We need 150 lids a year for an indoor combat robot; each closes the body and carries the weapon motor. Taking z 0 at the body's rim and y 0 at the wheel axle, the body offers four 3.5 mm bolts at (±28.5, 40 and 100), an 82 mm wide tub 28 mm deep, and a front opening between posts at x ±20.8. The motor, 28 mm across and 22 long, hangs at (0, 130) from a face at z -2.5 by M3 screws on a 16 and 19 mm cross turned 45°, needs cooling air, and has a 13.3 x 5.2 mm plug that must reach the tub; a 6 mm lock pin with 40 mm grip passes at (25, 130) into the weapon below. Hits put 400 N on the weapon at z -38.75, forward or sideways, and the top may see 100 N. The bolts' posts end at z -2.5. The lid also holds down what stands on the tub's floor: two lever connectors 18.6 mm high and a receiver 4.5 mm high at the rear wall, and a fuse 12.5 mm high with its receptacles by the right wall. It closes the notches for the wheel shafts at y 0, and takes a 3 mm light pipe at (-10, 85).

The weapon's recoil acts almost 39 mm below the rim, so this lid is a bracket first and a cover second. It is PLA, printed top down, so everything below the plate grows without supports.

The plate is 2.5 mm, and 5 mm over the motor. A 3 mm skirt, 25.5 mm deep, surrounds the motor, and a 3.5 mm haunch stiffens the seat. The skirt's sides run back as beams that taper to 7 mm at the rear bolts. A forward hit gives about 11.2 N m at the front bolts, or 25 MPa in bending over the two beams' 451 mm³. The 400 N also pulls straight on their 127 mm², which adds 3 MPa and makes 28 MPa, where PLA bears about 50 along its layers.

A bulkhead between the posts keeps the beams square and closes the tub. Its window passes the plug and is pointed to print unsupported. Four gills at the front and the skirt's open lower end let cooling air to the motor, and the skirt's sides stay whole. The 6 mm vent in the top lies over the motor's bearing and passes next to no air. An ear with a 10 mm deep boss guides the lock pin.

The part in CadQuery (millimetres):

```python
"""Lid."""

import cadquery as cq
from math import cos, hypot, radians, sin

SIDES = (-1, 1)  # left, right; +y is forward
PLAY = 0.2  # round whatever drops into a printed pocket
LEAD_IN, EDGE_BREAK = 0.5, 0.3
UNC6_HOLE = 3.9
M3_HOLE = 3.4
BODY_H = 30
AXLE_H = BODY_H / 2
REAR_Y = -40
FOOT_H = 4.5
TUB_X = 43
WEAPON_Y = 130
BOLT_X, BOLT_YS = 28.5, (40, 100)
FLANK = 30
NOSE_R = 20.5
FRONT_Y, BAY_R = 109, 25  # front face, and its bay, through which the bar's boss comes down with the lid
GUARD_T = 5
WALL_T = 2
FLOOR_T = 2
POST_D, POST_FOOT = 9, 1.5
BACK_Y = REAR_Y + GUARD_T
BOLTS = [(side * BOLT_X, y) for y in BOLT_YS for side in SIDES]
LID_T, LID_REAR_Y, LID_CORNER_R, LID_EDGE = 2.5, -38, 3, 1
LID_PLAY = 0.3  # to the chassis, wherever it reaches down into it
PAD_T, PAD_Y = 2.5, 92  # thicker from the front bolts to the nose
SKIRT_T, SKIRT_H = 3, BODY_H - FOOT_H  # round the weapon motor
TAPER_Y, TAIL_H, TAIL_L = 118, 7, 12  # the skirt's sides run back to the rear bolts as two tapered beams
BULKHEAD_Y, BULKHEAD_H = WEAPON_Y - BAY_R, BODY_H - FLOOR_T - LEAD_IN  # its front face; it joins the beams and closes the tub
HAUNCH = 3.5  # between the skirt and the motor's seat; it leaves 28 mm for the motor's 27 mm base, which the screws centre
WINDOW_W, WINDOW_H, WINDOW_R = 15, 7, 2  # in the bulkhead, for the weapon motor's plug; pointed below, to print without support
KEEPER_T, KEEPER_L = 3, 10  # fins that hold the electrics down
VENT_D = 6  # over the end of the motor's shaft
GILLS, GILL_PITCH, GILL_W, GILL_H, GILL_Z = 4, 30, 3, 12, -14  # cooling slots round the skirt's front; its sides stay whole
DETENT_HOLE = 6.3
DETENT_BOSS = (11, 10)
DETENT_R = 25  # to the right of the weapon's axis
EAR_BLEND = 4  # where the pin's ear meets the flank
BUSH_D = 6
GEARBOX_X = TUB_X - WALL_T
NOTCH_W, NOTCH_MOUTH = BUSH_D + 2 * LID_PLAY, 20  # the bush drops into a flared notch in the tub's wall
MOUNT_CROSS, MOUNT_TURN = (19, 16), 45  # the standard 16 x 19 M3 pattern
MOUNTS = [(side * span / 2 * cos(radians(MOUNT_TURN + 90 * k)), side * span / 2 * sin(radians(MOUNT_TURN + 90 * k))) for k, span in enumerate(MOUNT_CROSS) for side in SIDES]
LEVER = (18.7, 8.3, 18.6)
LEVER_XS = {"red": -3.6, "black": 17}
RECEIVER = (22, 16, 4.5)
RECEIVER_X = -28.5
PLINTH_H, PLINTH_W, TUNNEL_W, TUNNEL_H, ROOF_L = 3.5, 7, 3.5, 2, 3
BOARD_AT = (-23, 69)
LAMP_AT = (13, 16)
PIPE_D = 3
PIPE_HEAD_D = 4
PIPE_BOSS = (6, 5)
PIPE_AT = (BOARD_AT[0] + LAMP_AT[0], BOARD_AT[1] + LAMP_AT[1])
MR30 = (13.3, 19, 5.2)
MR30_AT = (6, 91)
MR30_Z = BODY_H - PAD_T - PLINTH_H - MR30[2]
MR30_TIE = (MR30_AT[0], MR30_AT[1] + MR30[1] / 4)
FUSE, FUSE_Y = (8.8, 10.9, 3.8), 57
BLADE_PITCH = 8.1
RECEPTACLE = (14, 4.4, 2.8)  # sleeved, for a 2.8 x 0.8 blade
FUSE_X = GEARBOX_X - PLAY - FUSE[2] / 2
FUSE_H = BLADE_PITCH + RECEPTACLE[1]


def flank_x(y, inset=0):
    """Half the width between the flanks at y, inset inside their outer faces."""
    return (NOSE_R - inset + (WEAPON_Y - y) * sin(radians(FLANK))) / cos(radians(FLANK))


def flank_y(x, inset=0):
    return WEAPON_Y - (x * cos(radians(FLANK)) - NOSE_R + inset) / sin(radians(FLANK))


def mirrored(*right):
    """A whole outline from the corners of its right half, rear to front."""
    return [*right, *[(-x, y) for x, y in reversed(right)]]


def nose(rear, height, inset=0):
    """A plate between the flanks, from rear to the round tip."""
    r = NOSE_R - inset
    touch_y = WEAPON_Y + r * sin(radians(FLANK))
    touch_x = flank_x(touch_y, inset)
    return (
        cq.Workplane()
        .moveTo(-flank_x(rear, inset), rear)
        .lineTo(flank_x(rear, inset), rear)
        .lineTo(touch_x, touch_y)
        .threePointArc((0, WEAPON_Y + r), (-touch_x, touch_y))
        .close()
        .extrude(height)
    )


def notch_x(z):
    """Half the width of a shaft's notch at that height of the chassis."""
    return (NOTCH_W + (NOTCH_MOUTH - NOTCH_W) * (z - AXLE_H) / (BODY_H - AXLE_H)) / 2


def plinth(length):
    """A block along x with a channel for a cable tie, roofed at both ends."""
    up = (True, True, False)
    return (
        cq.Workplane()
        .box(length, PLINTH_W, PLINTH_H, centered=up)
        .cut(cq.Workplane().box(length, TUNNEL_W, TUNNEL_H, centered=up))
        .cut(cq.Workplane().box(length - 2 * ROOF_L, TUNNEL_W, PLINTH_H, centered=up))
    )


def keeper(length, width, depth):
    """A fin that hangs from the lid, with a lead-in at its tip."""
    return (
        cq.Workplane(origin=(0, 0, -depth))
        .box(length, width, depth, centered=(True, True, False))
        .faces("<Z")
        .edges()
        .chamfer(LEAD_IN)
    )


def eared_nose(rear, height):
    """The nose, with the ear for the lock pin blended into its right flank."""

    def meets_flank(edge):
        at = edge.Center()
        on_ear = abs(hypot(at.x - DETENT_R, at.y - WEAPON_Y) - DETENT_BOSS[0] / 2) < PLAY
        return on_ear and abs(at.x - flank_x(at.y)) < PLAY

    ear = cq.Workplane().moveTo(DETENT_R, WEAPON_Y).circle(DETENT_BOSS[0] / 2).extrude(height)
    return nose(rear, height).union(ear).edges("|Z").filter(meets_flank).fillet(EAR_BLEND)


room = BODY_H - FLOOR_T - PLAY
detent_at = (DETENT_R, WEAPON_Y)
lid = (
    cq.Workplane(origin=(0, LID_REAR_Y, 0))
    .box(2 * TUB_X, flank_y(TUB_X) - LID_REAR_Y, LID_T, centered=(True, False, False))
    .edges("|Z and <Y")
    .fillet(LID_CORNER_R)
    .union(eared_nose(flank_y(TUB_X), LID_T))
    .faces(">Z")
    .edges()
    .chamfer(LID_EDGE)
)

# the skirt goes round the motor, and its sides carry the blows straight back past the front bolts to the rear ones
inner_r = NOSE_R - SKIRT_T
skirt = (
    cq.Workplane()
    .moveTo(NOSE_R, BOLT_YS[0])
    .lineTo(NOSE_R, WEAPON_Y)
    .threePointArc((0, WEAPON_Y + NOSE_R), (-NOSE_R, WEAPON_Y))
    .lineTo(-NOSE_R, BOLT_YS[0])
    .lineTo(-inner_r, BOLT_YS[0])
    .lineTo(-inner_r, WEAPON_Y)
    .threePointArc((0, WEAPON_Y + inner_r), (inner_r, WEAPON_Y))
    .lineTo(inner_r, BOLT_YS[0])
    .close()
    .extrude(-SKIRT_H)
)
taper = (
    cq.Workplane("YZ")
    .polyline([(BOLT_YS[0], -TAIL_H), (BOLT_YS[0], -SKIRT_H), (TAPER_Y, -SKIRT_H)])
    .close()
    .extrude(NOSE_R, both=True)
)
skirt = skirt.cut(taper)
for k in range(GILLS):
    angle = radians(90 + (k - (GILLS - 1) / 2) * GILL_PITCH)
    gill_plane = cq.Plane((0, WEAPON_Y, GILL_Z), (0, 0, 1), (cos(angle), sin(angle), 0))
    skirt = skirt.cut(cq.Workplane(gill_plane).slot2D(GILL_H, GILL_W).extrude(2 * NOSE_R))

# the pad drops between the flanks
pad = nose(PAD_Y, -PAD_T, GUARD_T + LID_PLAY).union(eared_nose(FRONT_Y + LID_PLAY, -PAD_T))

# the bulkhead keeps the beams square, and takes a sideways blow down to the feet of the front posts
bulkhead = (
    cq.Workplane(origin=(0, BULKHEAD_Y - SKIRT_T, -BULKHEAD_H))
    .box(2 * NOSE_R, SKIRT_T, BULKHEAD_H, centered=(True, False, False))
    .edges("|Y and <Z")
    .chamfer(POST_FOOT)
)
window = (
    cq.Workplane("XZ", origin=(MR30_AT[0], BULKHEAD_Y, MR30_Z + MR30[2] / 2 - BODY_H))
    .polyline([(0, -(WINDOW_H + WINDOW_W) / 2), *mirrored((WINDOW_W / 2, -WINDOW_H / 2), (WINDOW_W / 2, WINDOW_H / 2))])
    .close()
    .extrude(SKIRT_T)
    .edges("|Y")
    .edges("<Z or >Z")
    .fillet(WINDOW_R)
)
lid = lid.union(skirt).union(pad).union(bulkhead.cut(window))
seat_edges = cq.selectors.BoxSelector(
    (-inner_r - PLAY, BULKHEAD_Y + PLAY, -PAD_T - PLAY),
    (inner_r + PLAY, WEAPON_Y + NOSE_R, -PAD_T + PLAY),
)
lid = lid.edges(seat_edges).chamfer(HAUNCH)

# and a foot carries each beam's tail over to its post
x, y = BOLTS[1]
foot = (
    cq.Workplane()
    .polyline([(inner_r, y), (NOSE_R, y), (x, y - POST_D / 2), (x, y + POST_D / 2), (NOSE_R, y + TAIL_L), (inner_r, y + TAIL_L)])
    .close()
    .extrude(-PAD_T)
    .union(cq.Workplane().moveTo(x, y).circle(POST_D / 2).extrude(-PAD_T))
)
lid = lid.union(foot).union(foot.mirror("YZ"))

# plinth for the weapon motor's plug; bosses for the lock pin and the light pipe
lid = lid.union(plinth(MR30[0]).rotate((0, 0, 0), (1, 0, 0), 180).translate((*MR30_TIE, -PAD_T)))
for at, (d, depth) in ((detent_at, DETENT_BOSS), (PIPE_AT, PIPE_BOSS)):
    lid = lid.union(cq.Workplane().moveTo(*at).circle(d / 2).extrude(-depth))

# tabs close the shafts' notches; fins hold lever connectors, receiver and fuse down
for side in SIDES:
    tab = (
        cq.Workplane("YZ", origin=(side * (GEARBOX_X + PLAY), 0, 0))
        .polyline(mirrored(*[(notch_x(z) - 2 * PLAY, z - BODY_H) for z in (AXLE_H + BUSH_D / 2 + LEAD_IN, BODY_H)]))
        .close()
        .extrude(side * (WALL_T - PLAY))
    )
    lid = lid.union(tab)
for x in LEVER_XS.values():
    lid = lid.union(keeper(KEEPER_L, KEEPER_T, room - LEVER[2]).translate((x, BACK_Y + LID_PLAY + KEEPER_T / 2, 0)))
lid = lid.union(keeper(KEEPER_L, KEEPER_T, room - RECEIVER[2]).translate((RECEIVER_X, BACK_Y + LID_PLAY + KEEPER_T, 0)))
lid = lid.union(keeper(KEEPER_T, KEEPER_L, room - FUSE_H).translate((FUSE_X, FUSE_Y + KEEPER_L / 2, 0)))

lid = (
    lid.copyWorkplane(cq.Workplane(origin=(0, 0, LID_T)))
    .pushPoints(BOLTS)
    .cskHole(UNC6_HOLE, UNC6_HOLE + 2 * EDGE_BREAK, 90)
    .pushPoints([(0, WEAPON_Y)])
    .hole(VENT_D)
    .pushPoints([(x, WEAPON_Y + y) for x, y in MOUNTS])
    .hole(M3_HOLE)
    .pushPoints([detent_at])
    .cskHole(DETENT_HOLE, DETENT_HOLE + 2 * LEAD_IN, 90)
    .pushPoints([PIPE_AT])
    .cskHole(PIPE_D + PLAY, PIPE_HEAD_D, 90)
)

result = lid
```
